Between a servo motor and the steel reducer that it drives goes this part, which must put the two on one axis. Both sit in the bore of a robot's aluminium arm. Take the reducer's rear face as zero, with the motor behind it.

- Reducer: flange 138 mm across, with twelve 5.5 mm holes on a 125 mm circle and a 5 mm pin hole on that circle. A groove in its rear face, 100 to 112 mm across and 3.5 mm deep, is the centring feature.
- Arm: 138 mm bore, with a flat ledge 10 mm behind zero and M5 threads to match. The reducer is centred in this bore.
- Motor: 80 mm pilot, 2.5 mm long, and four holes for M6 on a 100 mm circle. It is screwed on from its own side.
- The reducer's torque, 395 N m at peak, passes to the ledge.
- The drive warms by about 40 K.
- 500 needed each year.

The brief fixes a ring, 10 mm thick, clamped between flange and ledge. What remains to settle is how the motor is centred.

A thin rim, 3 mm high, enters the reducer's groove with only 0.02 mm of play on 112 mm. Rim and motor bore are turned in one chucking, so they share an axis. The material has to expand with the reducer: aluminium would grow about 112 × 11.5 × 10⁻⁶ × 40 = 0.05 mm more than steel and jam. I use C45, blackened.

The outside is 0.24 mm smaller than the arm's bore. Only the reducer is centred there, and the ring can't fight it.

Twelve M5 screws pass through to the arm. At 5 kN each they hold 12 × 5,000 × 0.15 × 0.0625 = 560 N m by friction, against 395. The motor screws into four M6 threads through the ring. A reamed 5 mm hole takes the pin that clocks the drive.

The model, in OpenSCAD:

```openscad
// J2 adapter.

$fn = 96;

LEAD_IN = 0.5;
WIDE_FIT = 0.12;
CLOSE_FIT = 0.02;

// Motor
MOTOR_PILOT = 80;
MOTOR_PCD = 100;
MOTOR_M = 6;

// Gear
GEAR_OD = 138;
GEAR_PCD = 125;
GEAR_N = 12;
GEAR_FIRST = 15;
GEAR_M = 5;
GEAR_CLEAR = 5.5;
GEAR_SPIGOT = 112;

PILOT_L = 3;
ADAPTER_T = 10;

PILOT_R = MOTOR_PILOT / 2;
SPIGOT_R = (GEAR_SPIGOT - CLOSE_FIT) / 2;
SPIGOT_WALL = 2.5;
SPIGOT_EDGE = 0.3;
ADAPTER_R = (GEAR_OD - 2 * WIDE_FIT) / 2;

eps = 0.01;

// Places its children on a bolt circle.
module ring(pcd, count, start = 0) {
    for (k = [0 : count - 1])
        rotate([0, 0, start + 360 * k / count])
            translate([pcd / 2, 0, 0])
                children();
}

module through_hole(d) {
    translate([0, 0, -eps])
        cylinder(d = d, h = ADAPTER_T + 2 * eps);
}

module adapter_profile() {
    spigot_in = SPIGOT_R - SPIGOT_WALL;
    polygon([
        // motor pilot, lower edge
        [PILOT_R, LEAD_IN],
        [PILOT_R + LEAD_IN, 0],
        // spigot
        [spigot_in, 0],
        [spigot_in, -PILOT_L + SPIGOT_EDGE],
        [spigot_in + SPIGOT_EDGE, -PILOT_L],
        [SPIGOT_R - LEAD_IN, -PILOT_L],
        [SPIGOT_R, -PILOT_L + LEAD_IN],
        [SPIGOT_R, 0],
        // rim
        [ADAPTER_R - LEAD_IN, 0],
        [ADAPTER_R, LEAD_IN],
        [ADAPTER_R, ADAPTER_T - LEAD_IN],
        [ADAPTER_R - LEAD_IN, ADAPTER_T],
        // motor pilot, upper edge
        [PILOT_R + LEAD_IN, ADAPTER_T],
        [PILOT_R, ADAPTER_T - LEAD_IN]
    ]);
}

difference() {
    rotate_extrude($fn = 360)
        adapter_profile();

    // reducer screws
    ring(GEAR_PCD, GEAR_N, GEAR_FIRST)
        through_hole(GEAR_CLEAR);

    // flange dowel
    translate([GEAR_PCD / 2, 0, 0])
        through_hole(GEAR_M);

    // motor screws
    ring(MOTOR_PCD, 4, 45)
        through_hole(MOTOR_M);
}
```
